- Purpose: the hard lower stop of a vertical lift. The lift's ball nut comes down on it if the limit switch fails.
- Datum: the top face of a steel flange, bore 56 mm and outside 120 mm, on which the part stands round the screw.
- The screw is 50 mm in diameter and turns inside the part.
- The nut's flat lower end, 75 mm outside, must stop 733 mm above the datum.
- A spiral spring cover surrounds everything; its narrowest inside diameter is 76 mm.
- Load: 63 kN straight down, if one of the two stops takes the drive's full peak force and the beam's weight.
- Greasy but clean inside the cover.
- Yearly need: 20.

The space is a ring between a 50 mm screw and a 76 mm cover, so the stop is a tube. At 70 mm outside with a 4 mm wall it leaves 6 mm round the screw and 3 mm inside the cover. Its whole end bears on the nut's face.

The section is 829 mm², so 63 kN makes 76 MPa, well within S235. Buckling could matter for a post that is fixed only at its foot. With I = 453,000 mm⁴ and twice the length of 733 mm, Euler's load is about 437 kN, but that would be 527 MPa, and S235 yields at 235 MPa. For so stocky a tube Johnson's formula holds: 235 × (1 − 235 / (4 × 527)) = 209 MPa, or about 173 kN, 2.7 times the worst case.

The tube is sawn square to 733 mm, welded to the flange and painted. It needs no machining, because the switch sets the working end of travel and the tube is met only in a fault.

The part in FreeCAD (millimetres):

```python
"""Lower stop tube."""

import FreeCAD as App
import Part
from FreeCAD import Vector

BEAM_TOP = 1350
MILL_STOCK = 2  # comes off each seat of a weldment after welding
LIFT_RANGE = (-300, 300)
LIFT_NUT_LENGTH = 93
LIFT_NUT_FLANGE_T = 16


def tube(bore, d, length):
    sleeve = Part.makeCylinder(d / 2, length)
    return sleeve.cut(Part.makeCylinder(bore / 2, length + 2, Vector(0, 0, -1)))


CARTRIDGE_TOP = 228
STOP_RING_T = 10
STOP_TUBE_D = 70
STOP_TUBE_WALL = 4
LIFT_NUT_Z = BEAM_TOP - MILL_STOCK
LOWER_COVER_Z, UPPER_COVER_Z = CARTRIDGE_TOP + STOP_RING_T, LIFT_NUT_Z + LIFT_NUT_FLANGE_T
LOWER_STOP_L = UPPER_COVER_Z - LIFT_NUT_LENGTH - LOWER_COVER_Z + LIFT_RANGE[0]

result = tube(STOP_TUBE_D - 2 * STOP_TUBE_WALL, STOP_TUBE_D, LOWER_STOP_L)
Part.show(result)
```
